Design the outer closure of a greased bearing hub on a robot's levelling link. It keeps grease in and dust out, and comes off only when the bearing nut behind it is reset.

- Hub bore: 89.975 mm, open to the outside, with a 1 mm lead-in chamfer.
- Hub face round the bore: flat out to a diameter of 126 mm.
- The shaft's end stands 11.2 mm behind that face and turns slowly against the hub; it must not be touched.
- Nothing may be screwed into the hub's face.
- No load beyond handling; indoor air with cardboard dust.
- 800 are needed a year.

With no screws allowed, the cap has to hold by its own fit. I turn it from a sawn disc of 6061 aluminium, which cuts quickly and gives a little when it is pressed in.

The spigot is 90.065 mm, so it is 0.09 larger than the bore. It is 7 mm long: enough to go in straight, and it still leaves 4.2 mm to the turning shaft end. A chamfer of 0.8 mm meets the one in the bore and starts the press.

A collar 116 mm across and 5 mm thick stops the cap at the right depth and covers the joint, so dust meets a flat face before it meets the fit. It ends 5 mm inside the edge of the hub's flat. The cap is solid, as a recess would save little metal and cost another cut. Paint finishes it.

The cap has to come off to reach the bearing nut. The fit presses with about 35 MPa over 5.2 mm of full contact, which at a friction of 0.15 takes about 8 kN to undo, and a plain cap would give nothing to pull or push by. So the collar has four M6 threads right through it, evenly spaced on a 104 mm circle. Screws 16 mm long, turned into them a little at a time, press on the hub's flat face with about 2 kN each, without entering it, and jack the cap off; they are then taken out again. The threads lie 3 mm outside the bore's chamfer, so dust that enters them still meets a flat face before it meets the fit. They are plugged while the cap is painted.

CAD program (CadQuery, mm):

```python
"""Link cap. z = 0 is the spigot's inner end and z points out of the hub, whose face lies at z = 7."""

import cadquery as cq

LEAD = 1
SNUG = 0.025  # interference of a bearing ring: N7 in a housing, m5 on a shaft
EDGE = 0.8
TURNED_TIGHT = 0.09

spigot = (
    cq.Workplane("XY")
    .circle((90 - SNUG + TURNED_TIGHT) / 2)
    .extrude(7)
    .faces("<Z")
    .edges()
    .chamfer(EDGE)
)
collar = (
    cq.Workplane("XY", origin=(0, 0, 7))
    .circle(116 / 2)
    .extrude(5)
    .edges("%CIRCLE")
    .chamfer(EDGE)
)
body = spigot.union(collar)

# Right through the collar, with countersunk mouths: screws in them press on the hub's face and jack the cap off.
result = (
    body.faces(">Z")
    .workplane(origin=(0, 0, 12))
    .polarArray(52, 0, 360, 4)
    .cskHole(6, 6 + 2 * LEAD, 90)
)
```
